Each of two removable side covers on a hand-sized device is held by a push-button latch. This is its moving piece. Datum: the device's middle; x outward, y rear, z up.

1. The button fills a window in the cover's curved front: z ±7.5, x 22.1 to 28.1, corners 1.8 mm. It moves 1.8 mm rearward.
2. It grips two body walls through windows. Front wall: inner face x 17.9, window edge y −10.9, z ±5.5. Rear wall: x 18.9, y 7.2, z ±3.5. Inside the rear wall a battery cell 18.6 mm across lies along z, its axis at x 9.25, y 2; the hook must not touch it.
3. A 4 mm coil spring at x 24.6 pushes it forward with 3.3 to 8.6 N, from a fixed seat 5.6 mm wide at y −12.6 to −10.8.
4. A 6 mm spring crosses along z at x 24.7, y 0. Behind it an arm slides along z: its inner face is at x 22.25 from y 3.3, and at x 20.5 from y 11.
5. It holds 35 N outward, and latches by itself when the cover is pushed on.
6. One design for both sides; 200,000 a year.
7. A plate screwed to the cover carries the catch and takes its pull. Its face is at x 22.1, with a slot z ±5.3, y −12.4 to 11. Beside the slot, from y 1.8 to 11, ledges at x 21 reach out to z ±7.3.

One push has to free two walls that are 18 mm apart, so button and both hooks are a single moulding. Acetal slides without grease and stands repeated snapping.

The barbs are 1.3 mm deep and overlap the window edges by 1.2 mm. The 1.8 mm of travel frees them with 0.6 mm to spare. Their gripping faces slope by 5°, which draws the cover in as the spring pushes the catch home. The slope is shallow enough for friction to hold it under load. Ramps at the tips push the catch aside as the cover goes on.

Behind the button a frame passes round the fixed seat, and a peg centres the spring. A flat tail, about 1 mm thick, reaches the rear hook and passes 0.2 mm inside the crossing spring. Wings 14 mm wide steady its end.

The piece is symmetrical about z 0, so turned end for end it fits the other side. The button is cored behind its face and has three ribs for the finger.

CAD program (CadQuery, mm):

```python
"""Release catch."""

import math
import cadquery as cq

BODY_W = 65
BODY_D = 51.6
FULL_X = 3.7
SEAM_X, SEAM_GAP = 22, 0.2
COVER_X = SEAM_X + SEAM_GAP / 2
DRAFT = 0.6
PLAY = 0.2  # between sliding mouldings
ROOM_X = 18.9
SLIP = 0.1  # of fittings that are shut in
RELEASE_X, RELEASE_H, RELEASE_R = 28.1, 15, 1.8  # the window of the release button
RELEASE_RIBS = ((23.6, 12), (25.1, 8), (26.5, 4))  # x, length
CATCH_X = COVER_X + 0.05
CATCH_TOP, CATCH_T = 25.5, 1.6
HOOK_Y, HOOK_W, HOOK_TIP, HOOK_BARB = (-10.8, -9), 10, 15.2, 1.3  # the front hook
REAR_HOOK_Y, REAR_HOOK_W, REAR_HOOK_TIP = (7.3, 9), 6, 17.3  # the rear hook; its tip stays 0.4 mm clear of the battery cell and, pressed, its back stays clear of the arm
TAIL_X, WING_X, WING_Y, WING_W = (20.45, 21.5), (21.05, 22.05), 2, 14  # the catch's tail passes inside the crossing spring; its wings ride on ledges of the plate
KEEPER_X = 17.9
BARB_PLAY, BARB_SLOPE = 0.12, 5  # the wall's draft takes half of the play; the sloping face draws the cover in and locks itself
CATCH_SPRING_X = 24.6
CATCH_SPRING_Y = (-19.3, -12.6)


def around(middle, size):
    return middle - size / 2, middle + size / 2


def rib(tip, root, y, z, draft=DRAFT):
    """A rib, pad or pocket along x that spans y and z at its tip and widens by the draft toward its root."""
    width, height = abs(y[1] - y[0]), abs(z[1] - z[0])
    grow = 2 * abs(root - tip) * math.tan(math.radians(draft))
    return (
        cq.Workplane("YZ", origin=(tip, 0, 0))
        .center(sum(y) / 2, sum(z) / 2)
        .rect(width, height)
        .workplane(offset=root - tip)
        .rect(width + grow, height + grow)
        .loft(ruled=True)
    )


def share_at(x):
    """How large the section at x is, as a share of the side outline."""
    return (1 - abs(x / (BODY_W / 2)) ** FULL_X) ** (1 / FULL_X)


def release_window(play=0):
    """The release button's outline, seen from the front, through the cover's wall."""
    x, z, lean = RELEASE_X - play, RELEASE_H / 2 - play, 0.12
    return (
        cq.Workplane("XZ", origin=(0, -15, 0))
        .polyline([(COVER_X - 1, -z - lean), (x, -z), (x, z), (COVER_X - 1, z + lean)])
        .close()
        .extrude(40)
        .edges("|Y and >X")
        .fillet(RELEASE_R - play)
    )


def face_y(x):
    """The body's front at half height."""
    return -BODY_D / 2 * share_at(x)


def catch_face(inset):
    """The head of the release button, from its curved front, inset, back to the spring's seat."""
    seat = CATCH_SPRING_Y[0]
    start, middle, end = [(x, face_y(x) + inset) for x in (CATCH_X, (CATCH_X + RELEASE_X) / 2, RELEASE_X)]
    behind = cq.Workplane("XY", origin=(0, seat, 0)).box(BODY_W, BODY_D, 2 * RELEASE_H, centered=(True, False, True))
    return (
        cq.Workplane("XY")
        .moveTo(*start)
        .threePointArc(middle, end)
        .lineTo(RELEASE_X, seat + CATCH_T)
        .lineTo(CATCH_X, seat + CATCH_T)
        .close()
        .extrude(RELEASE_H, both=True)
        .cut(behind)
    )


def catch_pockets():
    """Coring on both sides of the spring's seat."""
    return [
        catch_face(CATCH_T).intersect(rib(RELEASE_X, CATCH_X, (-BODY_D, 0), (s * 1.2, s * (RELEASE_H / 2 - PLAY - CATCH_T - 0.1))))
        for s in (-1, 1)
    ]


def hook(span, width, wall, tip, top):
    """A hook that grips behind this face of a shell's wall, with a ramp from its tip."""
    (front, back), face = span, wall - BARB_PLAY
    point = face - HOOK_BARB * math.tan(math.radians(BARB_SLOPE))
    corners = [
        (top, front + 0.05),
        (face, front - 0.05),
        (point, front - HOOK_BARB),
        (point - 0.4, front - HOOK_BARB),
        (tip, front + 0.2),
        (tip, back - 0.1),
        (TAIL_X[1], back),
        (top, back - 0.05),
    ]
    return cq.Workplane("XY").polyline(corners).close().extrude(width / 2, both=True)


def make_release_catch():
    """One button works two hooks, in the front and in the rear shell."""
    half, front, back = RELEASE_H / 2 - PLAY, *HOOK_Y
    rear_front, rear_back = REAR_HOOK_Y
    catch = catch_face(0).intersect(release_window(PLAY))
    for pocket in catch_pockets():
        catch = catch.cut(pocket)
    for x, length in RELEASE_RIBS:
        catch = catch.union(cq.Workplane("XY").center(x, face_y(x) + 0.2).circle(0.4).extrude(length / 2, both=True))
    for s in (-1, 1):  # the frame round the spring
        catch = catch.union(rib(CATCH_TOP, CATCH_X, (CATCH_SPRING_Y[0] - 0.5, back - 0.05), (s * (half - CATCH_T + 0.1), s * (half - 0.05))))
    catch = (
        catch.union(rib(CATCH_TOP, CATCH_X, (front + 0.1, back - 0.1), around(0, 2 * half - CATCH_T)))
        .union(rib(*TAIL_X, (back - 0.5, rear_back), around(0, HOOK_W), 0))
        .union(rib(*WING_X, (WING_Y, rear_back), around(0, WING_W), 0))
        .cut(rib(TAIL_X[0], WING_X[1], (rear_front - HOOK_BARB - SLIP, rear_front + 0.5), around(0, REAR_HOOK_W), 0))  # the mould forms the rear barb through it
        .union(hook(HOOK_Y, HOOK_W, KEEPER_X, HOOK_TIP, CATCH_TOP))
        .union(hook(REAR_HOOK_Y, REAR_HOOK_W, ROOM_X, REAR_HOOK_TIP, WING_X[1]))
    )
    # the peg that centres the spring
    r, length = 2.3 / 2, 3
    peg = cq.Solid.makeCone(
        r,
        r + length * math.tan(math.radians(5)),
        length,
        pnt=cq.Vector(CATCH_SPRING_X, CATCH_SPRING_Y[0] + 2.5, 0),
        dir=cq.Vector(0, -1, 0),
    )
    return catch.union(cq.Workplane(obj=peg))


result = make_release_catch()
```
